The mop roller of a cleaning robot pulls out sideways for rinsing, together with its wringer trough, and this end piece holds the two together. Staff do it daily, with wet hands and no tools.

Datum: roller axis at the hood's end face; x forward, z up, depth into the hood. The hood has 3.8 mm sockets, 10 mm deep, at (−36.1, −4.4) and (15, 34.7), and an M4 thread at (31.5, 18) for a hand knob. The roller is 56 mm across and runs on the floor. Its 608 bearing lies 4 to 11 mm deep, on an 8 × 16 mm steel dowel that this part must hold. Its inner ring is 12.5 mm across. The trough's end is flush with the hood's. It has a 10 × 10 mm channel centred at (34.4, −13.4), plugged from 3 mm depth, and a 2.9 mm screw's pilot at (37.5, −4.7).

The bearing brings 25 N at 300 rpm. Outside, 25 mm is free at the roller axis, but only 6 mm by the rear socket. Make 2,000 yearly.

A 25 N load in constant water suits a PC-ABS moulding. The base is a 2.5 mm plate that reaches out to the sockets, knob and trough. It covers the roller's end down to 24 mm below the axis. The lowest 4 mm stay bare, so that the roller meets the floor and the plate doesn't.

The dowel needs more grip than the plate gives. A boss 4 mm high inside and another outside make a blind bore 8.5 mm deep, into which the dowel is glued. The inner boss is 12.5 mm across, so it touches only the bearing's inner ring, and its height sets the bearing's place.

Two tapered pegs, 3.6 mm across and 6 mm long, find the hood's sockets and take the turning load. One knob through a 4.5 mm hole can then hold everything.

A hollow square key enters the trough's channel by 3 mm, with 0.1 mm of play at its root. It stops the trough from turning about its single screw, which stays in place during rinsing.

The part in build123d (millimetres):

```python
"""Idler cap, drawn in the robot's coordinates: the roller's axis is at x = -125, z = 48, the hood's end face at y = -157, and +y leads into the hood."""

import math
from functools import cache
from build123d import *

MOP_BEARING = (8, 12.5, 22, 7)
HOOD_T = 2.5
MOP_X, MOP_Z, MOP_R, MOP_W, MOP_END, MOP_NOSE = -125, 48, 28, 310, 157, -84
MOP_TOP, MOP_TAIL, MOP_SKIRT, TROUGH_Z = MOP_Z + MOP_R + 2 + HOOD_T, MOP_X - MOP_R - 2 - HOOD_T, 40, (28, 47)
DRIP_X = -112


def rad(degrees):
    return math.radians(degrees)


def polar(centre, r, degrees):
    return centre[0] + r * math.cos(rad(degrees)), centre[1] + r * math.sin(rad(degrees))


def across(axis, at):
    return {"x": Plane.YZ.offset(at), "y": Plane.XZ.offset(-at), "z": Plane.XY.offset(at)}[axis]


def outline(*corners):
    """A sketch through corners (u, v) or (u, v, radius)."""
    if sum(a[0] * b[1] - b[0] * a[1] for a, b in zip(corners, corners[1:] + corners[:1])) < 0:
        corners = corners[::-1]
    with BuildSketch() as sketch:
        Polygon(*[c[:2] for c in corners], align=None)
        for radius in {c[2] for c in corners if c[2:] and c[2]}:
            fillet([sketch.vertices().sort_by_distance((*c[:2], 0))[0] for c in corners if c[2:] == (radius,)], radius)
    return sketch.sketch


def rect(u0, u1, v0, v1, r=0):
    return outline((u0, v0, r), (u1, v0, r), (u1, v1, r), (u0, v1, r))


def circles(points, d):
    with BuildSketch() as sketch:
        with Locations(*points):
            Circle(d / 2)
    return sketch.sketch


def tangents(a, ra, b, rb):
    """Where a line touches two circles on the right of the way from a to b."""
    angle = math.degrees(math.atan2(b[1] - a[1], b[0] - a[0]) - math.acos((ra - rb) / math.dist(a, b)))
    return polar(a, ra, angle), polar(b, rb, angle)


def link(*eyes):
    """A sketch that wraps circles (u, v, r), listed anticlockwise."""
    runs = [tangents(a[:2], a[2], b[:2], b[2]) for a, b in zip(eyes, eyes[1:] + eyes[:1])]
    with BuildSketch() as sketch:
        with BuildLine():
            for run, following in zip(runs, runs[1:] + runs[:1]):
                line = Line(*run)
                TangentArc(run[1], following[0], tangent=line % 1)
        make_face()
    return sketch.sketch


def prism(sketch, axis, start, end, draft=0):
    """The sketch drawn along an axis; with draft it narrows toward the end."""
    plane, rise = across(axis, start), (0, 0, abs(end - start))
    solids = [Solid.extrude_taper(f, rise, draft) if draft else Solid.extrude(f, rise) for f in sketch.faces()]
    if (end > start) == (axis == "y"):
        solids = [s.mirror(Plane.XY) for s in solids]
    return Part([s.moved(plane.location) for s in solids])


def pad(sketch, axis, start, end, draft=0):
    add(prism(sketch, axis, start, end, draft))


def pocket(sketch, axis, start, end, draft=0):
    add(prism(sketch, axis, start, end, draft), mode=Mode.SUBTRACT)


def holes(points, d, axis, start, end, draft=0):
    pocket(circles(points, d), axis, start, end, draft)


MOP = (MOP_X, MOP_Z)
MOP_LUGS, TROUGH_SCREW, MOP_KNOB = [(MOP_TAIL - 3.6, MOP_SKIRT + 3.6), (DRIP_X + 2, MOP_TOP + 2.2)], (MOP_NOSE - 3.5, TROUGH_Z[1] - 3.7), (MOP_NOSE - 9.5, 66)
PEG_D = 3.6
TROUGH_BORE = (MOP_NOSE - 11.6, MOP_NOSE - 1.6, TROUGH_Z[0] + 1.6, TROUGH_Z[1] - 7.4)
MOP_BEARING_Y = 2 - MOP_W / 2
STOPPER_T = 3


def cap_plate(side):
    tail, top = MOP_LUGS
    eyes = [(*tail, 4), (MOP_X, MOP_Z - 2, 22), (MOP_NOSE - 2, TROUGH_Z[0] + 1, 2), (MOP_NOSE - 20, MOP_TOP - 20, 20), (*top, 4), (*MOP, MOP_TOP - MOP_Z)]
    pad(link(*eyes), "y", side * MOP_END, side * (MOP_END + HOOD_T))


@cache
def make_idler_cap():
    with BuildPart() as cap:
        cap_plate(-1)
        pad(circles(MOP_LUGS, PEG_D), "y", -MOP_END, 6 - MOP_END, 2)
        x0, x1, z0, z1 = TROUGH_BORE
        pad(rect(x0 + 0.1, x1 - 0.1, z0 + 0.1, z1 - 0.1, 1), "y", -MOP_END, STOPPER_T - MOP_END, 1)  # keys the trough
        pocket(rect(x0 + 2, x1 - 2, z0 + 2, z1 - 2, 1), "y", STOPPER_T - MOP_END, -MOP_END, 1)
        holes([MOP_KNOB], 4.5, "y", -MOP_END, -MOP_END - HOOD_T)
        holes([TROUGH_SCREW], 3.2, "y", -MOP_END, -MOP_END - HOOD_T)
        pad(circles([MOP], MOP_BEARING[1]), "y", -MOP_END, MOP_BEARING_Y, 1)
        pad(circles([MOP], 13), "y", -MOP_END - HOOD_T, -MOP_END - HOOD_T - 4, 1)
        holes([MOP], MOP_BEARING[0] + 0.16, "y", MOP_BEARING_Y, -MOP_END - HOOD_T - 2, 0.5)
    return cap.part


result = make_idler_cap()
```
